- Keeps brake-lining dust out of a small motor's rear bearing. It turns with the shaft, at up to 6000 rpm.
- Datum: the bearing's front face, z to the rear.
- Shaft: 6 mm through the bearing, stepping up to 7.2 mm ahead of it. The step is placed to suit this part, which is held between step and inner ring.
- Bearing: inner ring 8.9 mm outside; the outer ring stands still.
- Bearing boss: its 18.2 mm front edge is level with the bearing and also stands still.
- Ahead lies a fixed recess, 20 mm in diameter, with its floor at z = -1.5.
- A spring washer sends up to 23 N through the part.
- 50,000 a year.

The shield must touch the shaft and the inner ring and nothing else, in 1.5 mm of length. A flat disc against the ring would also rub on the outer ring and the boss, so it is dished.

It is blanked, dished and pierced from 0.4 mm DC01, and zinc-coated. The middle is flat out to 4.6 mm radius, just past the inner ring's 4.45. A short cone then carries the rim 0.6 mm forward. That leaves 0.6 mm to the boss behind and 0.5 mm to the recess floor ahead.

The outside is 19 mm. It covers the boss's edge by 0.4 mm and runs 0.5 mm inside the recess, so dust has no straight path to the bearing. At 6000 rpm the rim moves at 6 m/s and throws dust outward.

The 6.1 mm bore slips over the shaft. The washer's 23 N bears on 11.5 mm² at the step, only 2 MPa.

The model, in build123d:

```python
"""Dust shield. Z points to the rear; z = 0 is the front of the flat middle, 0.4 mm ahead of the bearing's front face."""

from build123d import *

SHIELD_D, SHIELD_BORE, SHIELD_T, SHIELD_STEP, SHIELD_CONE = 19, 6.1, 0.4, 0.6, (4.6, 6.2)


def outline(points, plane=Plane.XY):
    """A sketch of straight lines; a third number rounds that corner."""
    corners = [p[:2] for p in points]
    area = sum(a[0] * b[1] - a[1] * b[0] for a, b in zip(corners, [*corners[1:], corners[0]]))
    with BuildSketch(plane) as sketch:
        Polygon(*(corners if area > 0 else corners[::-1]), align=None)
        for x, y, radius in (p for p in points if len(p) == 3):
            fillet(sketch.vertices().sort_by_distance((x, y))[0], radius)
    return sketch.sketch


def half_section(points):
    """A sketch of (radius, z) points, to revolve about Z."""
    return outline(points, Plane.XZ)


def shield_faces(r_in, r_out):
    """Front and rear face of the dish, from the inside outward."""
    (r0, r1), step, t = SHIELD_CONE, SHIELD_STEP, SHIELD_T
    return [(r_in, 0), (r0 - 0.1, 0), (r1 - 0.1, -step), (r_out, -step)], [(r_in, t), (r0, t), (r1, t - step), (r_out, t - step)]


front, rear = shield_faces(SHIELD_BORE / 2, SHIELD_D / 2)
with BuildPart() as shield:
    revolve(half_section(front + rear[::-1]), Axis.Z)

result = shield.part
```
